- A fixed hollow shaft through a robot joint. It carries the motor's rotor and leads nine wires through the middle, in a sleeve 4.8 mm across that is bonded in.
- Datum: front end, z = 0.
- Rotor: two 686 bearings, bore 6 mm, from z = 3 to 13, located on their rear side. A pressed collar takes z = 0 to 3.
- Turning round the shaft: a sun gear of 7.3 mm bore, z = 13.6 to 21.2, and a cam of 8 mm bore, z = 21.4 to 46.2.
- Held only at the rear, in a 5.98 mm hole from z = 46.4 to 50.4.
- The rotor's air gap is 0.6 mm; side pull is taken as 10 N.
- 200 a year.

Held at one end, with the rotor at the other, this shaft must above all be stiff. The wires need a 5 mm bore and the sun gear leaves 7.3 mm, so I make the long middle 7 mm outside.

From its seat to the middle of the bearings it overhangs 38 mm. In steel, 10 N bends it by F L³ / 3 E I = about 0.01 mm, against an air gap of 0.6. Aluminium would bend three times as far. 42CrMo4 also stands the presses at both ends, where the wall is only 0.5 mm.

Both ends step down to 6 mm. The front shoulder locates the bearings, and the rear one stops the shaft in its support. It is turned from precision tube, which brings the bore with it, and only the two seats are ground.

The model, in CadQuery:

```python
"""Wire shaft. Carries the rotor, and the bus through the joint. Here z = 0 lies 26.6 mm behind the shaft's front end."""

import cadquery as cq

SUPPORT_Z = 13.8
NEEDLE_RACE = (15, 26, 5.8)  # round the cam's rear end: bore, outside, width
CAM_END_Z = SUPPORT_Z + NEEDLE_RACE[2]
ROTOR_BEARING = (6, 13, 5)  # 686
ROTOR_BEARING_Z = -13.6
SHAFT_D, SHAFT_BORE, SHAFT_FRONT_Z, SHAFT_SHOULDER_Z, SHAFT_END_Z = 7, 5, -26.6, CAM_END_Z + 0.2, 23.8

seat, edge = ROTOR_BEARING[0], 0.2

shaft = (
    cq.Workplane("XZ")
    .polyline([
        (SHAFT_BORE / 2, SHAFT_FRONT_Z),
        (seat / 2, SHAFT_FRONT_Z),
        (seat / 2, ROTOR_BEARING_Z),
        (SHAFT_D / 2, ROTOR_BEARING_Z),
        (SHAFT_D / 2, SHAFT_SHOULDER_Z),
        (seat / 2, SHAFT_SHOULDER_Z),
        (seat / 2, SHAFT_END_Z),
        (SHAFT_BORE / 2, SHAFT_END_Z),
    ])
    .close()
    .revolve(360, (0, 0), (0, 1))
    .faces("<Z or >Z")
    .edges(cq.selectors.RadiusNthSelector(1))
    .chamfer(edge)
)

result = shaft
```
